Design a terminal bar for the neutral wires of a panelboard: at least 21 wires, each 14 to 4 AWG (up to 5.9 mm across), each under its own 1/4-28 set screw, 3/8 in long, with a 5 mm dog point. All wires come from +x, and all screws are turned from above.

The bar lies on a flat aluminium plate; take the middle of that contact as datum. Two 10-32 screws with 10 mm washers clamp it at (0, ±15), and two pan head screws of the same thread size anchor it at (0, ±45). A tray leaves it y = ±60 and x up to 19 mm; an earthed cover lies 63 mm above the plate, and only 42 mm above it outward of x = 0. The bar may carry 225 A in all, indoors. With two in each panel, 8,000 are made a year.

Twenty-one terminals in one row at 9.5 mm pitch would be 200 mm long, and only 120 mm is free. So the terminals stand in two tiers of eleven, which gives 22 in 114 mm.

The section is an aluminium extrusion: two walls 10 mm thick, 32.5 and 18.5 mm high, joined by a 5 mm web. Sawing gives the length, and only holes and threads are machined. The low wall faces the wires. The high wall's wire holes begin at 19.75 mm, just above the low tier's screws, and the tiers are staggered by half a pitch, so each upper wire lies over the gap between two of those screws.

The 6.5 mm wire holes take 4 AWG and leave 3 mm between neighbours. Each screw hole is drilled 13 mm deep, just below the wire's bed, so the dog point can reach the smallest wire. The web leaves 12 mm between the walls for the clamping screws' washers. The bar is tinned.

CAD program (CadQuery, mm):

```python
"""Neutral bar. An extrusion with two staggered tiers of terminals; the wires come from the gutter at +x."""

import cadquery as cq

SIDES = (-1, 1)
QUARTER_28 = (6.35, 0.907)
NO_10_CLEAR = 5.4
TAP_DRILL = {QUARTER_28: 5.5}
TERMINAL_PITCH, TERMINAL_W = 9.5, 10
WIRE_HOLE, WIRE_DOWN = 6.5, 9.5  # stranded 4 AWG is 5.9 across
TERMINAL_TAPPED, TERMINAL_DRILLED, PROFILE_R = 11.6, 13, 0.8  # the screw's point runs down to the wire's bed
TIER_WAYS, TIER_X, TIER_H = 11, 11, (32.5, 18.5)  # high tier inside, low tier toward the gutter
NEUTRAL_WEB, NEUTRAL_BAR_L = 5, 114
NEUTRAL_TERMINALS = [(side * TIER_X, (k - (TIER_WAYS - 1) / 2 + side / 4) * TERMINAL_PITCH, high)
                     for side, high in zip(SIDES, TIER_H) for k in range(TIER_WAYS)]
BAR_SCREW_DY, ANCHOR_DY = 15, 45  # screws into the plate, and into the insulator
NEUTRAL_BAR_SCREWS = [(0, y, NEUTRAL_WEB) for y in (-ANCHOR_DY, -BAR_SCREW_DY, BAR_SCREW_DY, ANCHOR_DY)]


def holes(places, d, deep, direct=(0, 0, -1)):
    """Cutters for plain holes from these places: down, unless direct points another way."""
    return cq.Workplane("XY").pushPoints(places).cylinder(
        deep, d / 2, direct=cq.Vector(*direct), centered=(True, True, False))


def terminals(body, places):
    """Wire holes across a bar, each under a hole tapped 1/4-28 whose flat floor lies just under the wire's bed."""
    wires = [(x - TERMINAL_W / 2, y, z - WIRE_DOWN) for x, y, z in places]
    return (
        body.cut(holes(wires, WIRE_HOLE, TERMINAL_W, direct=(1, 0, 0)))
        .cut(holes(places, TAP_DRILL[QUARTER_28], TERMINAL_DRILLED))
        .cut(holes(places, QUARTER_28[0], TERMINAL_TAPPED))
    )


def neutral_section():
    outer, inner = TIER_X + TERMINAL_W / 2, TIER_X - TERMINAL_W / 2
    high, low = TIER_H
    return cq.Workplane("XZ").polyline([
        (-outer, 0), (outer, 0), (outer, low), (inner, low),
        (inner, NEUTRAL_WEB), (-inner, NEUTRAL_WEB), (-inner, high), (-outer, high),
    ]).close()


bar = neutral_section().extrude(NEUTRAL_BAR_L / 2, both=True).edges("|Y").fillet(PROFILE_R)
bar = terminals(bar, NEUTRAL_TERMINALS)
bar = bar.cut(holes(NEUTRAL_BAR_SCREWS, NO_10_CLEAR, NEUTRAL_WEB))

result = bar
```
